This link joins shoulder and elbow of a wall-mounted painting arm, 300 a year. Datum: the J2 axis and its reducer's output face; "out" is away from the reducer.

- J2 output: Ø128 spigot, nine M10 on Ø96, 8 mm pin on the rear side.
- J3 output: parallel, 650 mm along, 24 mm further in; Ø94 spigot, six M8 on Ø66, 6 mm pin toward J2.
- Caps close the outside: Ø130 at 70 mm out on J2, with six M5 on Ø145; Ø88 at 50 mm out on J3, with four M5 on Ø98.
- A 20 mm cable bundle enters through the J2 cap and leaves inward, 200 mm along, by an M32 × 1.5 fitting.
- A hose holder needs an M10 thread 520 mm along, 52 mm out; hoisting needs an M12 eye.
- An earth wire ends inside, on an M4 screw in the J2 hub's floor, 22 mm along.
- A 6 mm gauge pin sets each joint's zero, in a notch at the hub's inner rim: 99 mm from J2, 135° forward from the arm's line, and 75.5 mm from J3, 120° rearward from it.
- A fixed block, 62 mm wide, lies 106–127 mm before J2 and 3–33 mm in. Bought Ø20 × 30 buffers must meet it 2° past −70° and +95°, at 36 kN in a crash.
- Bending up to 1,800 N m in service. The inside holds purge air.

Two hubs, a closed cable way and stop dogs in one airtight piece point to a casting. At 300 a year it is sand cast in A356-T6, hollow, on one core that rests in both hub mouths. The same mouths later admit the output screws, and the caps seal them.

The beam between the hubs is a rounded box with 9 mm walls. At its slimmest it is about 114 × 59 mm, with a section modulus near 42,000 mm³ the weak way, so 1,800 N m gives about 43 MPa.

Both hubs are milled from both sides. A 3 mm deep bore centres each on its reducer, and a reamed hole in its floor takes the pin that clocks it. The floors under the screw heads are 20 mm at J2 and 18 mm at J3.

Two dogs with webs behind them carry the buffers 118 mm from J2. I estimate 140 MPa at a dog's root in a crash, still to be tested. Inside bosses give the holder's and the eye's threads their depth. The cast flank falls away by about 1 mm under the eye's collar, and on it hoisting would bend the eye's shank. So the collar gets a Ø32 spot face, 2 mm deep, which cleans up even where the casting is a little low, and leaves over 6 mm of wall.

CAD program (CadQuery, mm):

```python
"""Upper arm. The J2 axis is y, and its reducer's output face lies at y = -110. Out is -y, along the arm is +z, and +x is the front, toward which positive J2 angles lean the arm."""

import math
import cadquery as cq

X, Y, Z = cq.Vector(1, 0, 0), cq.Vector(0, 1, 0), cq.Vector(0, 0, 1)
PITCH = {2: 0.4, 3: 0.5, 4: 0.7, 5: 0.8, 6: 1, 8: 1.25, 10: 1.5, 12: 1.75}  # ISO 261 coarse
CLEARANCE = {2: 2.4, 3: 3.4, 4: 4.5, 5: 5.5, 6: 6.6, 8: 9, 10: 11, 12: 13.5}  # ISO 273 medium
DRILL_POINT = 140
DRAFT = 1.5
STOCK = 3  # on cast faces that are machined
LEAD_IN = 0.8
PIN_SHOULDER_D = {3: 5, 5: 7, 6: 9, 8: 11}
PIN_RECESS = 1.6


def on(point, out, x=None):
    """The plane at a point whose z points along out."""
    return cq.Plane(point, x or (Y if abs(out.x) > 0.9 else X), out)


def bolt_circle(place, d, count, start=0.0):
    angles = [math.radians(start + 360 * k / count) for k in range(count)]
    return [place.toWorldCoords((d / 2 * math.cos(a), d / 2 * math.sin(a), 0)) for a in angles]


class Holes:
    """Like holes in one face. kind: drill, sink (flat-bottomed), ream or tap; depth is that of the full diameter or thread."""

    def __init__(self, name, spots, out, d, depth, kind="drill", fine=0):
        self.name, self.spots, self.out = name, spots, out
        self.d, self.depth, self.kind, self.fine = d, depth, kind, fine

    @property
    def pitch(self):
        return self.fine or PITCH[self.d]

    @property
    def pilot(self):
        """Diameter and depth of the hole that is drilled first."""
        if self.kind == "tap":
            return round((self.d - self.pitch) * 10 + 0.01) / 10, self.depth + 2 * self.pitch
        return (self.d - 0.2, self.depth + 1) if self.kind == "ream" else (self.d, self.depth)

    @property
    def flat(self):
        """Seats, and the pilots of large threads, have a flat bottom."""
        return self.kind == "sink" or self.kind == "tap" and self.d > 16


class Screws:
    """Like socket screws. spots lie on the tapped face, out points to the heads, grip is what lies under them."""

    def __init__(self, name, spots, out, size, grip, length):
        self.name, self.spots, self.out = name, spots, out
        self.size, self.grip, self.length = size, grip, length

    def tapped(self):
        return Holes(self.name, self.spots, self.out, self.size, self.length - self.grip + 1.5 * PITCH[self.size], "tap")

    def clear_from_joint(self):
        return Holes(self.name, self.spots, self.out * -1, CLEARANCE[self.size], self.grip + 2)


class Dowel:
    """A dowel pin that stands half in each of two pieces."""

    def __init__(self, spot, out, d, length):
        self.spot, self.out, self.d, self.length = spot, out, d, length

    def hole(self):
        return Holes("dowel", [self.spot], self.out, self.d, self.length / 2 + 0.5, "ream")

    def recess(self):
        return Holes("recess for the pin's shoulder", [self.spot], self.out, PIN_SHOULDER_D[self.d] + 1, PIN_RECESS, "sink")


UPPER_ARM = 650
RANGE = {"J2": (-70, 95)}


def j3(y):
    return cq.Vector(0, y, UPPER_ARM)


J2_CARRIER, J3_CARRIER = 128, 94
STOP_LENGTH = 62
TERMINAL = 1.6
J2_OUTPUT = -110
GLAND_D = 32
GLAND_PITCH = 1.5
GLAND_SPOT = 42
ARM_PARTING, ARM_WALL = -134, 9
ARM_ROWS = [(30, 82, -174, -111, 16), (130, 73, -174, -110, 16), (260, 63, -172, -110, 16), (400, 57, -167, -108, 16), (520, 57, -160, -99, 16), (630, 63, -155, -90, 16)]
SHOULDER_HUB_R, SHOULDER_FACE, SHOULDER_FLOOR, SHOULDER_END, SHOULDER_MOUTH = 101, -107, -130, -180, 130
ELBOW_HUB_R, ELBOW_FACE, ELBOW_FLOOR, ELBOW_END, ELBOW_MOUTH = 79, -83, -104, -160, 88
J3_OUTPUT = -86
BUFFER = 30
BUFFER_STUD = 10
BUFFER_R = 118
BUFFER_Y = -97
OVERRUN = 2
DOG_FACE, DOG_END = STOP_LENGTH / 2 + BUFFER - 1, -87
DOG_BACK = [(135, DOG_FACE), (118, 84), (60, 122)]
DOG, DOG_WEB = [(96, DOG_FACE), *DOG_BACK, (40, 104)], [(80, 14), *DOG_BACK, (0, 90)]
DOGS = [(90 - limit + side * OVERRUN, side) for limit, side in zip(RANGE["J2"], (1, -1))]


def buffer_at(turn, side):
    """The place of a buffer, on the drafted face of its dog."""
    lean = math.radians(DRAFT)
    spot = cq.Vector(side * (DOG_FACE + (BUFFER_Y - ARM_PARTING) * math.tan(lean)), BUFFER_Y, BUFFER_R)
    face = on(spot, cq.Vector(-side * math.cos(lean), math.sin(lean), 0), Z)
    return cq.Plane(cq.Location((0, 0, 0), (0, 1, 0), turn) * cq.Location(face))


BUFFERS_AT = [buffer_at(turn, side) for turn, side in DOGS]
BUFFER_HOLES = [Holes("buffer", [at.origin], at.zDir, 6, BUFFER_STUD + 2, "tap") for at in BUFFERS_AT]
ARM_EYE = Holes("lifting eye", [cq.Vector(-55.5, -130, 540)], X * -1, 12, 22, "tap")  # its spot face lies 2 mm under the cast flank
ARM_GLAND_AT = cq.Vector(0, -106, 200)
ARM_EARTH_AT = cq.Vector(0, SHOULDER_FLOOR, 22)
HOLDER_AT = cq.Vector(6, -162, 520)
HOLDER_STUD = Holes("holder stud", [HOLDER_AT], Y * -1, 10, 18, "tap")
J2_OUTPUT_SCREWS = Screws("J2 output screw", bolt_circle(on(Y * J2_OUTPUT, Y), 96, 9), Y * -1, 10, J2_OUTPUT - SHOULDER_FLOOR, 35)
J2_DOWEL = Dowel(bolt_circle(on(Y * J2_OUTPUT, Y), 96, 1, 180)[0], Y, 8, 20)
J3_OUTPUT_SCREWS = Screws("J3 output screw", bolt_circle(on(j3(J3_OUTPUT), Y), 66, 6), Y * -1, 8, J3_OUTPUT - ELBOW_FLOOR, 30)
J3_DOWEL = Dowel(bolt_circle(on(j3(J3_OUTPUT), Y), 66, 1, 90)[0], Y, 6, 16)
ARM_EARTH_SCREW = Screws("Arm earth screw", [ARM_EARTH_AT], Y * -1, 4, TERMINAL, 8)
SHOULDER_CAP_SCREWS = Screws("Shoulder cap screw", bolt_circle(on(Y * SHOULDER_END, Y), 145, 6), Y * -1, 5, 4, 12)
ELBOW_CAP_SCREWS = Screws("Elbow cap screw", bolt_circle(on(j3(ELBOW_END), Y), 98, 4, 45), Y * -1, 5, 17, 25)


def notch(centre, out, d=6, depth=6):
    return Holes("zero mark", [centre], out, d, depth, "sink")


def around_y(r, turn):
    """A point at r from the y axis, turned from +z toward +x."""
    return cq.Vector(r * math.sin(math.radians(turn)), 0, r * math.cos(math.radians(turn)))


J2_MARK, J3_MARK = around_y(99, 135), around_y(75.5, -120)
MARKS = [notch(J2_MARK + Y * SHOULDER_FACE, Y), notch(J3_MARK + j3(ELBOW_FACE), Y)]


def round_body(outline, place):
    """A body turned from an outline of points (r, z) about the z axis of its place."""
    body = cq.Workplane("XZ").polyline(outline).close().revolve(360, (0, 0, 0), (0, 1, 0))
    return cq.Workplane(obj=body.val().moved(cq.Location(place)))


def drill(body, *groups):
    """Cuts holes into a body; threads are plain, at their major diameter."""
    for holes in groups:
        d, depth = holes.pilot
        point = 0 if holes.flat else d / 2 / math.tan(math.radians(DRILL_POINT / 2))
        step = [(holes.d / 2, -holes.depth), (d / 2, -holes.depth)] if d < holes.d else []
        outline = [(0, 0), (holes.d / 2, 0), *step, (d / 2, -depth), (0, -depth - point)]
        cutters = [round_body(outline, on(spot, holes.out)).val() for spot in holes.spots]
        body = body.cut(cq.Compound.makeCompound(cutters))
    return body


def bore(mouth, out, d, depth, lead_in=LEAD_IN):
    """The cutter of a flat-bottomed bore with a lead-in chamfer."""
    rim = [(d / 2 + lead_in, 0), (d / 2, -lead_in)] if lead_in else [(d / 2, 0)]
    return round_body([(0, 0), *rim, (d / 2, -depth), (0, -depth)], on(mouth, out))


def spot_face(centre, out, d, height=6):
    """The cutter of what stands over a round face."""
    return bore(centre + out * height, out, d, height, 0)


def drum(start, way, d, length, draft=0.0):
    """A cylinder from start along way; with draft it narrows as it goes."""
    end = d / 2 - length * math.tan(math.radians(draft))
    return round_body([(0, 0), (d / 2, 0), (end, length), (0, length)], on(start, way))


def side_view(outline, side, radius):
    """A rounded outline through points (z, x) in the parting plane, facing +y."""
    points = [(u, side * v) for u, v in outline]
    view = cq.Sketch().polygon([*points, points[0]]).vertices().fillet(radius)
    return cq.Workplane("ZX", origin=(0, ARM_PARTING, 0)).placeSketch(view)


def section(z, left, right, low, high, radius):
    """A rounded section of a cast beam. It is widest at the parting and leans in from there."""
    lean = math.tan(math.radians(DRAFT))
    points = [(right, 0), (right - high * lean, high), (left + high * lean, high), (left, 0), (left - low * lean, low), (right + low * lean, low)]
    cut = cq.Wire.makePolygon([cq.Vector(x, ARM_PARTING + y, z) for x, y in points], close=True)
    return cut.fillet2D(radius, [v for v in cut.Vertices() if abs(v.Y - ARM_PARTING) > 1])


def between(rows, count):
    """Rows at even steps along their first value, on smooth curves that don't overshoot the given ones."""
    rates = [[(v - u) / (b[0] - a[0]) for u, v in zip(a, b)] for a, b in zip(rows, rows[1:])]
    slopes = [rates[0], *([2 * p * q / (p + q) if p * q > 0 else 0 for p, q in zip(a, b)] for a, b in zip(rates, rates[1:])), rates[-1]]
    for i in range(count):
        s = rows[0][0] + (rows[-1][0] - rows[0][0]) * i / (count - 1)
        k = max(n for n in range(len(rates)) if rows[n][0] <= s + 1e-9)
        h = rows[k + 1][0] - rows[k][0]
        t = (s - rows[k][0]) / h
        yield [(1 + 2 * t) * (1 - t) ** 2 * a + t * (1 - t) ** 2 * h * p + t * t * (3 - 2 * t) * b + t * t * (t - 1) * h * q
               for a, b, p, q in zip(rows[k], rows[k + 1], slopes[k], slopes[k + 1])]


def arm_beam(wall=0.0):
    sections = [section(z, wall - half, half - wall, outer - ARM_PARTING + wall, inner - ARM_PARTING - wall, radius - wall)
                for z, half, outer, inner, radius in between(ARM_ROWS, 11)]
    return cq.Workplane(obj=cq.Solid.makeLoft(sections))


def upper_arm_skin():
    skin = arm_beam()
    for z, r, inner, outer in ((0, SHOULDER_HUB_R, SHOULDER_FACE, SHOULDER_END), (UPPER_ARM, ELBOW_HUB_R, ELBOW_FACE, ELBOW_END)):
        outline = [(0, inner + STOCK), (0, outer - STOCK), (r - 2, outer - STOCK), (r, ARM_PARTING), (r - 2, inner + STOCK)]
        hub = round_body(outline, on(Z * z, Y)).faces("<Y").edges().fillet(10)
        skin = skin.union(hub)
    for turn, side in DOGS:
        web, dog = side_view(DOG_WEB, side, 4), side_view(DOG, side, 4)
        for body in (
            web.extrude(-14, taper=DRAFT),
            web.extrude(ARM_ROWS[0][3] - ARM_PARTING - 2, taper=DRAFT),
            dog.extrude(DOG_END - ARM_PARTING, taper=DRAFT),
        ):
            skin = skin.union(body.rotate((0, 0, 0), (0, 1, 0), turn))
    skin = skin.union(drum(ARM_GLAND_AT - Y * 12, Y, GLAND_SPOT + 6, 14, 10))
    return skin.union(drum(HOLDER_AT + Y * 10, Y * -1, 50, 12, 10))


def upper_arm_room():
    room = (
        arm_beam(ARM_WALL)
        .cut(drum(Y * (SHOULDER_FLOOR - STOCK), Y, 2 * SHOULDER_HUB_R - 8, 40))
        .cut(drum(j3(ELBOW_FLOOR - STOCK), Y, 2 * ELBOW_HUB_R - 8, 40))
        .cut(drum(HOLDER_AT, Y, 26, 24))  # boss for the holder's stud
        .cut(drum(ARM_EYE.spots[0], X, 26, 32))
    )
    for z, r, floor, end, mouth in ((0, SHOULDER_HUB_R, SHOULDER_FLOOR, SHOULDER_END, SHOULDER_MOUTH), (UPPER_ARM, ELBOW_HUB_R, ELBOW_FLOOR, ELBOW_END, ELBOW_MOUTH)):
        hub = drum(cq.Vector(0, floor - STOCK, z), Y * -1, 2 * (r - ARM_WALL - 3), floor - STOCK - end - 13)
        room = room.union(hub.edges("%CIRCLE").fillet(5))
        room = room.union(drum(cq.Vector(0, end + 15, z), Y * -1, mouth - 2 * STOCK, 45, DRAFT))
    return room


ARM_GLAND = Holes("conduit fitting", [ARM_GLAND_AT], Y, GLAND_D, 18, "tap", GLAND_PITCH)
UPPER_ARM_HOLES = [J2_OUTPUT_SCREWS.clear_from_joint(), J2_DOWEL.hole(), J2_DOWEL.recess(), J3_OUTPUT_SCREWS.clear_from_joint(), J3_DOWEL.hole(), J3_DOWEL.recess(),
                   SHOULDER_CAP_SCREWS.tapped(), ELBOW_CAP_SCREWS.tapped(), ARM_GLAND, HOLDER_STUD, ARM_EARTH_SCREW.tapped(), *MARKS]
ARM_HUBS = [(0, SHOULDER_HUB_R, SHOULDER_FACE, J2_OUTPUT, J2_CARRIER, SHOULDER_FLOOR, SHOULDER_END, SHOULDER_MOUTH),
            (UPPER_ARM, ELBOW_HUB_R, ELBOW_FACE, J3_OUTPUT, J3_CARRIER, ELBOW_FLOOR, ELBOW_END, ELBOW_MOUTH)]

arm = upper_arm_skin().cut(upper_arm_room())
for z, r, face, seat, pilot, floor, end, mouth in ARM_HUBS:
    inner, outer = cq.Vector(0, face, z), cq.Vector(0, end, z)
    arm = (
        arm.cut(spot_face(inner, Y, 2 * r + 2))
        .cut(bore(inner, Y, pilot, face - seat))
        .cut(spot_face(outer, Y * -1, 2 * r + 2))
        .cut(bore(outer, Y * -1, mouth, floor - end))
    )
arm = (
    arm.cut(spot_face(ARM_GLAND_AT, Y, GLAND_SPOT + 6))
    .cut(spot_face(HOLDER_AT, Y * -1, 50))
    .cut(spot_face(ARM_EYE.spots[0], X * -1, 32))  # seat for the eye's collar
)

result = drill(arm, *UPPER_ARM_HOLES, *BUFFER_HOLES, ARM_EYE)
```
